- Carries the thrust of an air cylinder from piston to payload: 804 N push, 692 N pull. End stops pull the piston joint with about 2.5 kN.
- Datum: the outer tip, z = 0.
- Payload fitting: M10 x 1.25, from z = 0 to 22. It is tightened against a 10 mm spanner on the rod.
- The cover's nose reaches z = 32 when retracted. The rod seal's lips then start at z = 34.6, and a new seal is pushed on over the tip.
- Bushing: 12 mm bore, stroke 50.6 mm.
- Piston: front face at z = 121.6, 9 mm bore 6.4 mm deep, then M8 x 1 to z = 140. The joint is sealed by a 7 x 1 O-ring.
- A rubbery bumper lies on the piston's front face. Its bore is 12 mm for 1.5 mm, then 11 mm for 1.3 mm.
- Dusty air, little grease.
- 20,000 a year.

C45 bar is turned at both ends, milled for the flats, ground to 11.92 mm and hard chromed. The 0.02 mm of chrome brings it to 11.96 mm, which leaves 0.04 mm of play in the bushing and a hard surface against dust.

The seal has to pass the tip unhurt. A 1.6 mm cone leads from the thread to the running diameter, and the 10 mm flats end in 30° ramps. The ramps finish at z = 29.2, outside the nose even when retracted.

At the piston end a shoulder takes the push. An 8.97 mm pilot centres the piston, and its 7.4 mm groove holds the O-ring. The M8 stud pulls the joint tight: 4.9 kN of preload exceeds the 2.5 kN from the stops and puts 4,900 / 39 = 126 MPa in the M8 thread, the weakest section.

An 11 mm groove, 1.5 mm from the shoulder, holds the bumper.

The part in CadQuery (millimetres):

```python
"""Rod."""

import math
import cadquery as cq

STROKE = 50
TRAVEL = STROKE + 0.6  # the stroke is held to +1.4/0, and the pieces' lengths stray by 0.45 together
BODY_L = 64 + STROKE
EDGE = 0.3
SEAL_RAMP = 30  # degrees, wherever a seal is pushed over an edge
COVER_L = 15
SPIGOT_Z = COVER_L + 7
PISTON_L = 11.4
HUB_L = 7
PISTON_BORE_D = 9  # H7
BUMPER_T = (BODY_L - 2 * SPIGOT_Z - TRAVEL - PISTON_L) / 2
BUMPER_CHANNEL_DEPTH = 1.2
FRONT_WEB_T = BUMPER_T - BUMPER_CHANNEL_DEPTH
ROD_D = 12
CHROME = 0.02
ROD_PLAY = 0.04  # in the bushing
ROD_GROUND_D = ROD_D - ROD_PLAY - 2 * CHROME  # the chrome adds to this
ROD_OUT = 45
ROD_END_D = 10  # M10 x 1.25, ISO 261, for ISO 8139 rod eyes and ISO 8140 clevises
ROD_END_L = 22
ROD_CHAMFER = 0.9
ROD_LEAD_L = 1.6  # a cone that eases the rod seal on
ROD_FLATS = 10  # for a 10 mm spanner
ROD_FLATS_L = 5.5
PISTON_X = BODY_L - SPIGOT_Z - BUMPER_T - PISTON_L
ROD_SHOULDER_Z = ROD_OUT + PISTON_X
ROD_COLLAR_L = 1.5
ROD_GROOVE_D = 11  # holds the front bumper
ROD_GROOVE_W = FRONT_WEB_T - ROD_COLLAR_L
PILOT_D = PISTON_BORE_D - 0.03  # centres the piston
PILOT_L = 4.2
STUD_D = 8  # M8 x 1, ISO 261
STUD_CHAMFER = 0.7
STUD_END_Z = ROD_SHOULDER_Z + PISTON_L + HUB_L
GASKET_GROOVE_D = 7.4
GASKET_GROOVE_W = 1.3
GASKET_GROOVE_Z = ROD_SHOULDER_Z + 1.8


def revolved(*corners):
    """A round piece about z, from the corners of its half section as (diameter, z)."""
    return (
        cq.Workplane("XZ")
        .polyline([(d / 2, z) for d, z in corners])
        .close()
        .revolve(360, (0, 0), (0, 1))
    )


def band(inner_d, outer_d, z, width):
    """A plain ring, to cut a groove."""
    return revolved((inner_d, z), (outer_d, z), (outer_d, z + width), (inner_d, z + width))


def ramp_length(small_d, large_d):
    """The length of a seal's lead-in between two diameters."""
    return (large_d - small_d) / 2 / math.tan(math.radians(SEAL_RAMP))


# Threaded end, running length, and the piston's pilot and threaded stud
rod = revolved(
    (0, 0),
    (ROD_END_D - 2 * ROD_CHAMFER, 0),
    (ROD_END_D, ROD_CHAMFER),
    (ROD_END_D, ROD_END_L),
    (ROD_GROUND_D, ROD_END_L + ROD_LEAD_L),
    (ROD_GROUND_D, ROD_SHOULDER_Z),
    (PILOT_D, ROD_SHOULDER_Z),
    (PILOT_D, ROD_SHOULDER_Z + PILOT_L),
    (STUD_D, ROD_SHOULDER_Z + PILOT_L + EDGE),
    (STUD_D, STUD_END_Z - STUD_CHAMFER),
    (STUD_D - 2 * STUD_CHAMFER, STUD_END_Z),
    (0, STUD_END_Z),
)

# Grooves of the front bumper and the piston gasket
rod = rod.cut(band(ROD_GROOVE_D, ROD_D, ROD_SHOULDER_Z - FRONT_WEB_T, ROD_GROOVE_W))
rod = rod.cut(band(GASKET_GROOVE_D, ROD_D, GASKET_GROOVE_Z, GASKET_GROOVE_W))

# Spanner flats, which end in ramps for the rod seal's lips
flats_end = ROD_END_L + ROD_FLATS_L
flat = (
    cq.Workplane("YZ")
    .polyline([
        (ROD_FLATS / 2, ROD_END_L),
        (ROD_D / 2, ROD_END_L),
        (ROD_D / 2, flats_end + ramp_length(ROD_FLATS, ROD_D)),
        (ROD_FLATS / 2, flats_end),
    ])
    .close()
    .extrude(ROD_D / 2, both=True)
)
rod = rod.cut(flat).cut(flat.mirror("XZ"))

result = rod
```
